Electric leads have to enter the hull of an underwater drone without a joint in the water. Design the fitting that carries them through the end cap.

- The cap is 5 mm thick, with an 8.1 mm hole and, outside, an O-ring seat 13 mm across and 1.6 mm deep for a ring of 8 x 2 mm.
- An M8 x 1 panel nut, 3 mm thick, goes on from inside. It is shared with other fittings.
- Neighbouring fittings stand 20.7 mm apart, centre to centre. Outside the cap 47 mm are free, in which the leads must also turn.
- Up to five flexible leads, in a bundle of up to 4.2 mm, pass through unbroken. They must not be twisted while the fitting is tightened.
- 1.0 MPa of sea water outside.
- The fitting can be exchanged with hand tools.
- 48,000 a year.

The leads are fixed at their far ends, so the fitting must stand still while something else turns. It is a stud with a hexagon: a spanner holds the 15 mm flats outside while the nut is tightened inside. The stud is 9.5 mm long and stands 1.5 mm out of the nut.

Hexagon bar in 6061 gives the flats without milling; the rest is turned, and the part is anodised. The flats cover the 13 mm O-ring seat, and corner to corner the hexagon measures 17.3 mm, which leaves at least 3.3 mm to its neighbour. An open spanner's jaws, about 32 mm across, don't fit in there: the neighbours' corners leave a radius of 20.7 - 8.7 = 12.0 mm. The spanner is therefore a socket of at most 23 mm outside diameter, slit along its side to pass over the leads.

A neck that ends 18 mm above the cap holds a cup of 9 mm diameter and 14 mm depth, filled with epoxy round the leads. Below it the bore narrows to 4.5 mm. The water's push on the resin, 1.0 x 64 mm² = 64 N, therefore lands on a step as well as on 396 mm² of bonded wall. Inside the resin each lead is bared, uncut, and its strands are tinned solid for 4 mm; otherwise water from a nick in the insulation would creep along them into the hull.

The model, in FreeCAD:

```python
"""Feed-through."""

import math

import FreeCAD as App
import Part
from FreeCAD import Vector

GLAND_THREAD = 8
GLAND_AF, GLAND_HEX, GLAND_NECK_D, GLAND_L, GLAND_STUD = 15, 7, 11, 18, 9.5
GLAND_BORE, GLAND_CUP_D, GLAND_CUP = 4.5, 9, 14


def turned(profile):
    """A body of revolution about z from (radius, z) corners."""
    points = [Vector(r, 0, z) for r, z in profile]
    face = Part.Face(Part.makePolygon(points + points[:1]))
    return face.revolve(Vector(0, 0, 0), Vector(0, 0, 1), 360)


STUD_OUTLINE = [(GLAND_THREAD / 2 - 0.7, -GLAND_STUD), (GLAND_THREAD / 2, 0.7 - GLAND_STUD), (GLAND_THREAD / 2, 0)]


def hex_chamfer(height):
    return [(GLAND_AF / 2 - 0.2, height), (GLAND_AF / 2 + 1.4, height - 1)]


def fitting(height):
    """An M8 x 1 stud under a hexagon that covers its O-ring."""
    radius = GLAND_AF / 2 / math.cos(math.pi / 6)
    corners = [
        Vector(radius * math.cos(i * math.pi / 3), radius * math.sin(i * math.pi / 3), 0)
        for i in range(6)
    ]
    body = Part.Face(Part.makePolygon(corners + corners[:1])).extrude(Vector(0, 0, height))
    body = body.cut(turned([*hex_chamfer(height), (GLAND_AF, height)]))
    stud = turned([(0, -GLAND_STUD), *STUD_OUTLINE, (0, 0)])
    return body.fuse(stud).removeSplitter()


gland = fitting(GLAND_HEX)
gland = gland.fuse(Part.makeCylinder(GLAND_NECK_D / 2, GLAND_L)).removeSplitter()
gland = gland.makeChamfer(0.4, [e for e in gland.Edges if e.BoundBox.ZMin > GLAND_L - 0.01])

bore = Part.makeCylinder(GLAND_BORE / 2, GLAND_STUD + GLAND_L + 2, Vector(0, 0, -GLAND_STUD - 1))
cup = Part.makeCylinder(GLAND_CUP_D / 2, GLAND_CUP + 1, Vector(0, 0, GLAND_L - GLAND_CUP))
gland = gland.cut(bore).cut(cup)

result = gland
Part.show(result)
```
